A gripper needs 3,000 fingers a year, two to each unit and both the same piece, one turned over. The finger swings from 5 degrees inward to 15 outward on a fixed, hardened 3.99 mm pin between cheeks 12 mm apart, in a greased but open slot. It is driven by a hardened 3 mm cross pin, 15.5 mm to the side of the pivot, that moves at right angles to that line; the pin is 10 mm long and sits centrally in a tongue 4 mm thick and 8 mm wide, and each finger may use only the half on its own side of the tongue. Jaws bolt on with M4 screws 19 and 29 mm in front of the pivot, and neither a push of 205 N from the cross pin nor a knock of 100 N outward at 30 mm may do harm.

Two hardened pins rub on this piece, so it is 16MnCr5, milled from flat bar, case-hardened at pivot and fork only, and ground there. The jaw threads stay soft.

It is an L, 7 mm thick and 11.9 mm wide, so the cheeks guide it with 0.1 mm of play. The 4.02 mm bore leaves 1.5 mm of metal each side. That is too thin for a bush, so the steel runs on the pin.

The short arm reaches 18.5 mm, 3 mm past the cross pin. From 9 mm outward it is thinned to 3.8 mm, which clears the tongue by 0.15 mm and leaves the other half of the pin free. A 0.6 mm bevel helps the tongue in. The fork is 3.05 mm wide, with a 3.3 mm relief at its root for the grinding wheel.

At full swing the cross pin's push puts 205/cos 15° = 212 N on one tine, more than the knock does: 212 x 2.3 / 2.5 mm³ = 195 MPa beside the relief, well within this steel.

The model, in build123d:

```python
"""Finger."""

from build123d import *

EDGE = 0.3  # broken edges and lead-ins
SLOT_W = 12
PIVOT_D = 4
PIVOT_PIN_D = PIVOT_D - 0.01
M4 = 4
THREAD_LEAD = 0.2  # countersink beyond the major diameter, a side
RUNNING_FIT = 0.03  # added to the pin's diameter for the bore
CROSS_PIN_D = 3
FINGER_L, FINGER_T, FINGER_W = 33, 7, SLOT_W - 0.1
ARM_L, ARM_FILLET, HEEL_R, TIP_R = 18.5, 3, 1.5, 0.4
JAW_HOLE_FIRST, JAW_HOLE_PITCH = 4, 10  # M4 threads for the user's jaws, from the tip
FORK_T, FORK_STEP, FORK_STEP_R = 3.8, 9, 0.5  # the thinned end of the arm, where it starts, and its root radius
FORK_W = CROSS_PIN_D + 0.05  # ground to run on the cross pin
FORK_LEAD = 0.6  # bevel of its inner face, which turns the rod's tongue square
FINGER_BORE = PIVOT_PIN_D + RUNNING_FIT  # ground to run on the pivot pin
FORK_RELIEF_D, FORK_ROOT = 3.3, 14.5  # run-out for the grinding wheel, and its place


def jaw_holes():
    """x of a finger's two threads."""
    return [JAW_HOLE_FIRST + k * JAW_HOLE_PITCH - FINGER_L for k in range(2)]


h = FINGER_T / 2
with BuildPart() as finger:
    with BuildSketch() as outline:
        Polygon((-FINGER_L, h), (-FINGER_L, -h), (-h, -h), (-h, -ARM_L), (h, -ARM_L), (h, h), align=None)
        fillet(outline.vertices().sort_by_distance((-h, -h, 0))[0], ARM_FILLET)
        fillet(outline.vertices().sort_by_distance((h, h, 0))[0], HEEL_R)
        fillet(outline.vertices().group_by(Axis.X)[0] + outline.vertices().group_by(Axis.Y)[0], TIP_R)
    extrude(amount=FINGER_W / 2, both=True)
    chamfer(finger.faces().filter_by(Axis.Z).edges(), EDGE)
    with BuildSketch(Plane.YZ):  # room for the rod's tongue and the other fork
        with Locations((-FORK_STEP, FORK_T - FINGER_W / 2)):
            RectangleRounded(ARM_L, FINGER_W, FORK_STEP_R, align=(Align.MAX, Align.MIN))
        with Locations((-ARM_L, FORK_T - FINGER_W / 2)):
            RegularPolygon(FORK_LEAD, 4)  # lead-in for the tongue
    extrude(amount=FINGER_T, both=True, mode=Mode.SUBTRACT)
    with BuildSketch():
        with Locations((0, -FORK_ROOT)):
            Circle(FORK_RELIEF_D / 2)
            Rectangle(FORK_W, ARM_L, align=(Align.CENTER, Align.MAX))
        with Locations((0, -ARM_L)):
            RegularPolygon(FORK_W / 2 + EDGE, 4)  # lead-in of the fork
    extrude(amount=FINGER_W, both=True, mode=Mode.SUBTRACT)
    with Locations(*[Plane((0, 0, side * FINGER_W / 2), z_dir=(0, 0, side)) for side in (1, -1)]):
        CounterSinkHole(FINGER_BORE / 2, FINGER_BORE / 2 + EDGE, FINGER_W, 90)
    with Locations(*[Plane((x, side * h, 0), z_dir=(0, side, 0)) for x in jaw_holes() for side in (1, -1)]):
        CounterSinkHole(M4 / 2, M4 / 2 + THREAD_LEAD, FINGER_T, 90)

result = finger.part
```
